Two motor leads leave a housing that is under suction. Something has to close the gap round them.

- Opening: an arch in a 2 mm plastic wall, 8.8 mm wide at its foot, 8.0 at its top and 5.4 high, with 2 mm upper corners. Its foot rests on a foam gasket.
- Leads: two, 1.3 mm over the insulation, 2.6 mm apart and 2.7 mm above the foot, square to the wall.
- Assembly: the leads are already soldered to the motor and run to plugs at the other end, so they can't be threaded through. The wall is lowered over leads and part from above.
- A pull on the leads from outside must not draw the part out.
- Pressure: 3,400 Pa lower inside.
- Surroundings: damp air and a warm motor.
- Quantity: 100,000 a year, two in each product.

Since the leads can't be threaded, each of the two 1.3 mm holes opens downward through a 0.5 mm slit, and the part is pushed over them. It must then close by squeeze alone, which calls for a soft material that stands warmth: silicone, pressed in a two-part mould.

The plug is 0.7 mm larger than the arch at each side and at the top. Seen along the leads it has about 54 mm² of rubber, while the arch leaves about 41 mm² round them. But the surplus lies above the slits, and can bulge out along the leads or press into the foam instead of filling them. The sides close each slit by only 0.7 mm, so up to 0.3 mm of a 1 mm slit could stay open and leak. The slits are therefore 0.5 mm wide: the sides alone shut them, with 0.2 mm to spare on each.

It is 2.8 mm long in a 2 mm wall and stands 0.6 mm out of the outer face. On the inner side, a 1 mm flange reaches 1.4 mm past the arch, so a pull from outside can't draw it through. The mould parts at this flange.

The model, in FreeCAD:

```python
"""Wire seal. The origin lies midway between the leads, on the wall's outer face; y runs up, and z into the housing. The arch's foot is at y = -2.7."""

import FreeCAD as App
import Part
from FreeCAD import Vector

WALL = 2
CASE_Z = 24
WIRE_Z = 26.7
WIRE_SEAL_W = 8
WIRE_SEAL_H = 5.4
WIRE_D = 1.3


def polygon(points, z):
    return Part.Face(Part.makePolygon([Vector(x, y, z) for x, y in points + points[:1]]))


def wire_notch(more, z0, z1):
    """The arch in the motor's end wall that the wire seal fills, seen along the wires."""
    half, low, high = WIRE_SEAL_W / 2 + more, CASE_Z - WIRE_Z, CASE_Z - WIRE_Z + WIRE_SEAL_H + more
    notch = polygon([(-half - 0.4, low), (half + 0.4, low), (half, high), (-half, high)], z0)
    notch = notch.extrude(Vector(0, 0, z1 - z0))
    corners = [e for e in notch.Edges if e.BoundBox.ZLength > 0.1 and e.CenterOfMass.y > 0]
    return notch.makeFillet(2, corners)


# drawn at its free size; the wires go in through slits, which the sides of its arch squeeze shut with 0.2 mm to spare on each
seal = wire_notch(0.7, -0.6, WALL + 0.2)
seal = seal.fuse(wire_notch(1.4, WALL + 0.2, WALL + 1.2)).removeSplitter()

depth = WALL + 1.2 + 0.6
for x in (-1.3, 1.3):
    seal = seal.cut(Part.makeCylinder(WIRE_D / 2, depth, Vector(x, 0, -0.6)))
    seal = seal.cut(Part.makeBox(0.5, WIRE_SEAL_H, depth, Vector(x - 0.25, -WIRE_SEAL_H, -0.6)))

result = seal.removeSplitter()
Part.show(result)
```
